A wafer robot's blade sits on this part, which a small hollow servo turns. The datum is the servo's output face and its centre, with x toward the blade's tip and heights upward.

- Output: 34 mm across, standing proud of the servo, with four M3 threads on a 23 mm circle at 45 degrees and a hollow of 14 mm, 5 mm deep, over a bore of 6.2 mm.
- Blade: root radius 32 mm, seat at 4 mm, four M3 screws on a 55 mm circle at 45 degrees, 4 mm dowels at radius 28 mm at 90 and 255 degrees.
- Vacuum of −80 kPa passes from a 2 mm hose below into the blade at x = 1.5 mm. A sensor lead with a 4 mm plug passes at x = −5.5 mm.
- The arm's lid lies at −6 mm, with a 54 mm hole to be shielded.
- A fixed 3 mm pin at radius 23 mm, at x = 23 mm in mid-turn, ends at −1.5 mm. It must stop the turn at about 172 degrees each way.
- Load: 2.3 N m tilting, 3.3 N m torque.
- 150 a year.

Everything is round about one axis, so I turn it from 6061 and drill it afterwards. It is 64 mm across, like the blade's root. A recess of 34.04 mm, 1 mm deep, centres it on the servo's output, and four countersunk screws leave the blade's seat flat.

The rim reaches down to −4.5 mm. It covers the edge of the lid's hole with 1.5 mm of air, and gives 8.5 mm of metal under the blade's screws and dowels. Inside the rim a 50 mm recess lets the fixed pin pass. A second 3 mm pin, pressed in at x = −23 mm, meets it. At 3.3 N m it takes 3.3 / 0.023 = 143 N.

The vacuum port is an M3 thread for a hose barb from below, with a seat of 6.2 × 0.8 mm for an O-ring under the blade. The lead's hole is 5.6 mm, which leaves room for a bush round the plug. The plug goes through before the cap is screwed to the servo: it reaches out to 5.5 + 2 = 7.5 mm, 0.5 mm past the edge of the output's hollow.

The model, in OpenSCAD:

```openscad
// Wrist cap. z = 0 is the rim's lower edge, 4.5 under the servo's output face.
// YAW_OUT, CAP_SKIRT and BLADE_Z are heights over the underside of the arm's upper link.

$fn = 96;
eps = 0.01;

CLEAR = 3.4;  // M3, ISO 273, medium
FIT = 0.04;
LEAD = 0.5;  // lead-in chamfer
EDGE = 0.3;  // chamfer on the inner edges
DOWEL_TIGHT = 3.98;
DOWEL_DRILL = 3.8;
PIN_TIGHT = 2.98;
YAW_OUT = 56;
YAW_PCD = 46;
YAW_OUT_D = 34;
YAW_OUT_PCD = 23;
HAND_BUSH_D = 5.6;
HAND_R = 32;
HAND_PCD = 55;
HAND_PIN_R = 28;
HAND_PIN_DEEP = 5;
CAP_SKIRT = 51.5;
CAP_RECESS = 50;
BLADE_Z = 60;
VACUUM_X = 1.5;
LEAD_X = -5.5;

top = BLADE_Z - CAP_SKIRT;
web = YAW_OUT - 1 - CAP_SKIRT;
face = YAW_OUT - CAP_SKIRT;

module ring(pcd, count, start = 0) {
    for (k = [0 : count - 1])
        rotate(start + 360 * k / count)
            translate([pcd / 2, 0])
                children();
}

// A hole down from the top face
module bore(diameter, depth) {
    translate([0, 0, top - depth])
        cylinder(d = diameter, h = depth + eps);
}

module through(diameter) {
    bore(diameter, top + eps);
}

module countersunk(size) {
    head = 2.24 * size;  // ISO 10642
    depth = (head - CLEAR) / 2;
    through(CLEAR);
    translate([0, 0, top - depth - eps])
        cylinder(r1 = CLEAR / 2 - eps, r2 = head / 2 + eps, h = depth + 2 * eps);
}

module reamed(diameter, drill, depth) {
    bore(diameter, depth);
    bore(drill, depth + 1);
}

module body() {
    recess_r = CAP_RECESS / 2;
    out_r = (YAW_OUT_D + FIT) / 2;
    rotate_extrude($fn = 192)
        polygon([
            [recess_r, EDGE], [recess_r + EDGE, 0],
            [HAND_R - LEAD, 0], [HAND_R, LEAD],
            [HAND_R, top - LEAD], [HAND_R - LEAD, top],
            [0, top], [0, face],
            [out_r, face],
            [out_r, web + EDGE], [out_r + EDGE, web],
            [recess_r, web]
        ]);
}

difference() {
    body();

    // Under the blade
    ring(YAW_OUT_PCD, 4, 45) countersunk(3);
    ring(HAND_PCD, 4, 45) through(3);
    for (a = [90, 255])  // the blade fits one way up only
        rotate(a) translate([HAND_PIN_R, 0])
            reamed(DOWEL_TIGHT, DOWEL_DRILL, HAND_PIN_DEEP);
    translate([-YAW_PCD / 2, 0]) bore(PIN_TIGHT, top - web + eps);
    translate([VACUUM_X, 0]) {
        through(3);
        bore(6.2, 0.8);  // O-ring 4 x 1
    }
    translate([LEAD_X, 0]) through(HAND_BUSH_D);
}
```
